The curved front cover of a bonder's head shows no screws. It is held from behind, through the head frame, and needs something inside to take the screws.

- Frame: a flat front face, the datum. Its flange is 8 mm thick, with two 4.5 mm holes 44 mm apart on a level line.
- Screws: M4 x 14, from behind.
- Cover: ABS, 3 mm thick. Inside it is a vertical cylinder of 145 mm radius, whose crest lies 10.5 mm in front of the frame, midway between the holes.
- Collars in the cover leave 15 mm of plain wall above the screws' line.
- The cover also carries a lamp on a bendable neck, which is pushed about by hand.
- The cover comes off for service, so the threads must last.
- Outside, the cover must stay unmarked. 200 are needed a year.

The part fills the space between a flat frame and a curved cover, so one face is flat and the other follows the curve. It is milled from ABS plate, because ABS bonds to the cover without a mark outside.

The curved face has 144.95 mm radius, which leaves room for a film of glue. The bar is 58 mm long, 7 mm past each screw, and 12 mm high, which stays under the collars. That gives about 650 mm² of glue face to spread the lamp's pushes.

Plastic threads would wear with each removal, so two 5 mm holes take brass M4 inserts, 6 mm long. An M4 x 14 screw passes 8 mm of flange and fills the insert. The bar is 8.7 mm thick at the holes and 7.5 mm at its ends.

CAD program (CadQuery, mm):

```python
"""Cover bar. Glued behind the front cover, it takes the two screws from the frame.
The frame's front face lies at y = 72, the cover toward -y, and the screws' line at z = 408."""

import math
import cadquery as cq

GLUE = 0.1
COVER_WALL = 3
FRAME_FRONT = 72
HEAD_X = 103
HEAD_PLAN = [(-HEAD_X, 100, 8), (0, 10, 148), (HEAD_X, 100, 8), (HEAD_X, 392, 7), (0, 398), (-HEAD_X, 392, 7)]
COVER_SCREWS = [(-22, 408), (22, 408)]

x, z = COVER_SCREWS[1]
half_width = x + 7

# The bar follows the inside of the head's rounded front
nose_x, nose_y, nose_radius = HEAD_PLAN[1]
side_x, side_y, _ = HEAD_PLAN[2]
slope = (side_y - nose_y) / (side_x - nose_x)
center_y = nose_y + nose_radius * math.hypot(1, slope)
radius = nose_radius - (COVER_WALL + GLUE / 2)
end_y = center_y - math.sqrt(radius**2 - half_width**2)

bar = (
    cq.Workplane("XY", origin=(0, 0, z - 6))
    .moveTo(-half_width, FRAME_FRONT)
    .lineTo(-half_width, end_y)
    .threePointArc((0, center_y - radius), (half_width, end_y))
    .lineTo(half_width, FRAME_FRONT)
    .close()
    .extrude(12)
)

screw_holes = (
    cq.Workplane("XZ", origin=(0, FRAME_FRONT, 0))
    .pushPoints(COVER_SCREWS)
    .circle(5 / 2)
    .extrude(12)
)

result = bar.cut(screw_holes)
```
